- Upper cross member in the body of a tail-sitter cargo drone. It ties together the two fittings that hold the wings.
- Datum: the middle of the member. Each wing fitting has a round bore of 30.2 mm, open toward the middle from 433 mm, with a shoulder at 464 mm.
- Two sheet ribs stand at 210 mm either side. A collar outside each is located by a 3 mm dowel at 222.5 mm, from the rear on the right and from the front on the left.
- Two battery racks and the block under the nose probe sit between the ribs, with 30.4 mm bores.
- Worst load: a hard landing, with 450 N on each of the two feet of a side. That makes 900 N upward at 450 mm on each side, held down at the ribs.
- Inside a closed body, with some damp.
- Five a year.

The bores call for a 30 mm round member, so stock tube needs only sawing and two drilled holes. It is 928 mm long and reaches the shoulder in both bores, which sets the distance between the wing fittings.

The load acts 240 mm outside each rib: 900 x 0.24 = 216 N·m. With a 1 mm wall the section modulus is 639 mm³ and the stress 338 MPa, about two thirds of the yield of 7075-T6.

The dowel holes are 3.1 mm and go through one wall only. They face front and rear, where vertical bending puts almost no stress in the tube, so they cost little strength beside the ribs. The tube is anodised against damp.

CAD program (CadQuery, mm):

```python
"""Nose tube."""

import cadquery as cq

ARM_X = 450
BOND = 0.1  # glue line
DOWEL_HOLE = 3.1
SHEET = 0.4
RIB_X = 210
COLLAR_DOWEL = 12
MAIN_D = 30
TUBE_WALL = 1
SOCKET_WALL = 2
CROSS_FLOOR = 3  # the shoulder on which each cross tube ends

MAIN_HALF = MAIN_D / 2 + SOCKET_WALL
NOSE_END = ARM_X + MAIN_HALF - CROSS_FLOOR
DOWEL_Z = RIB_X + SHEET + BOND + COLLAR_DOWEL

result = (
    cq.Workplane("XY")
    .circle(MAIN_D / 2)
    .circle(MAIN_D / 2 - TUBE_WALL)
    .extrude(NOSE_END, both=True)
)

# dowel holes in one wall: +x at the upper end, -x at the lower
for side in (1, -1):
    dowel = (
        cq.Workplane("YZ", origin=(0, 0, side * DOWEL_Z))
        .circle(DOWEL_HOLE / 2)
        .extrude(side * MAIN_D)
    )
    result = result.cut(dowel)
```
